An electron beam charges a wafer on an endlessly turning chuck, and this part must lead that charge, under 1 mA, from a gilt ring under the chuck to a thin earth wire on the fixed deck below. The gilt ring is 27 to 46 mm across and its lower face runs 5 mm above the deck; a ceramic drive ring that must not be touched begins at 48.5 mm at the same height, and a fixed ring 47 mm across stands 2.1 mm high on the deck. The deck is free from there to its edge, 39.5 mm from the axis, and the wire lies in a groove in it, 5 mm beside the part's radial centre line; contact must hold with about 0.7 N in a vacuum of 1e-6 mbar and after a bake at 80 °C, and 20 are needed a year.

A sliding contact in vacuum needs a light, steady spring and faces that do not oxidise. I use a leaf of phosphor bronze, 0.3 mm thick, laser-cut, bent and gilt, so that gold runs on gold.

The foot lies on the deck outside the fixed ring, under one M2 screw 33 mm from the axis. From it an arm 1.5 mm wide rises at 38°, which the gilt ring presses down to about 35°. It passes over the fixed ring and under the ceramic one, with more than 1 mm to each, and ends in a flat 2 mm tip about 20 mm from the axis.

With a lever of about 8.5 mm the arm's stiffness is 3 x 110,000 x 0.0034 / 8.5³ = 1.8 N/mm. Pressed down 0.4 mm, it gives 0.7 N. The stress at its root is 0.7 x 8.5 / 0.0225 = 264 MPa, which hard bronze bears.

The model shows the leaf free, before the gilt ring presses on it. With both bends at 35° its tip would stand at 5 mm, where it would only touch the ring and press with no force at all. So the bend at the foot is 38° and the one at the tip 35°, with 7.5 mm of straight arm between them: the free tip stands about 0.4 mm higher, and the ring presses it down by that much.

A lug 2 mm wide reaches 6 mm sideways from the screw, over the groove, and the earth wire is soldered under it. Both bends have an inner radius of 1 mm, over three times the thickness.

The model, in build123d:

```python
"""Wiper. A gilt leaf that presses up on the slip ring with about 0.7 N and leads the beam's charge to the earth wire.

The origin is the screw's hole, on the deck (z = 0); the chuck's axis is 33 mm away toward +x, and the wire's groove lies toward +y.
Drawn free; the ring presses the tip down by about 0.4, to 5 above the deck."""

from math import cos, radians, sin
from build123d import *

CLEAR = {2: 2.4, 3: 3.4, 4: 4.5, 6: 6.6}
RAIL_H = 6
FLOAT = 0.5
DRIVE_H = FLOAT + RAIL_H
HUB_STEP = 0.5
SLIP_T = 0.5
WIPER_W = 5
WIPER_ARM_W = 1.5
WIPER_T = 0.3
WIPER_R = 1
WIPER_FOOT = 4
WIPER_ANGLE = 35
WIPER_FREE = 3  # the foot is bent so many degrees further than the leaf sits, which gives the force on the ring
WIPER_TIP = 2
WIPER_LUG, WIPER_LUG_W = 6, 2  # the earth wire is soldered under it on the bench, with tin-silver, and the flux is washed off
WIPER_BEND = radians(WIPER_ANGLE)
WIPER_ARM = (DRIVE_H - 2 * HUB_STEP - SLIP_T - WIPER_T - (2 * WIPER_R + WIPER_T) * (1 - cos(WIPER_BEND))) / sin(WIPER_BEND)
UP = (Align.CENTER, Align.CENTER, Align.MIN)

with BuildPart() as wiper:
    with BuildSketch(Plane.XZ):
        with BuildLine():
            foot = Line((-WIPER_FOOT, WIPER_T / 2), (WIPER_FOOT, WIPER_T / 2))
            heel = JernArc(foot @ 1, foot % 1, WIPER_R + WIPER_T / 2, WIPER_ANGLE + WIPER_FREE)
            arm = PolarLine(heel @ 1, WIPER_ARM, WIPER_ANGLE + WIPER_FREE)
            toe = JernArc(arm @ 1, arm % 1, WIPER_R + WIPER_T / 2, -WIPER_ANGLE)
            PolarLine(toe @ 1, WIPER_TIP, WIPER_FREE)
        trace(line_width=WIPER_T)
    extrude(amount=WIPER_ARM_W / 2, both=True)
    with Locations((-WIPER_T, 0)):
        Box(2 * (WIPER_FOOT - WIPER_T), WIPER_W, WIPER_T, align=UP)
    Box(WIPER_LUG_W, WIPER_LUG, WIPER_T, align=(Align.CENTER, Align.MIN, Align.MIN))
    Hole(CLEAR[2] / 2)

result = wiper.part
```
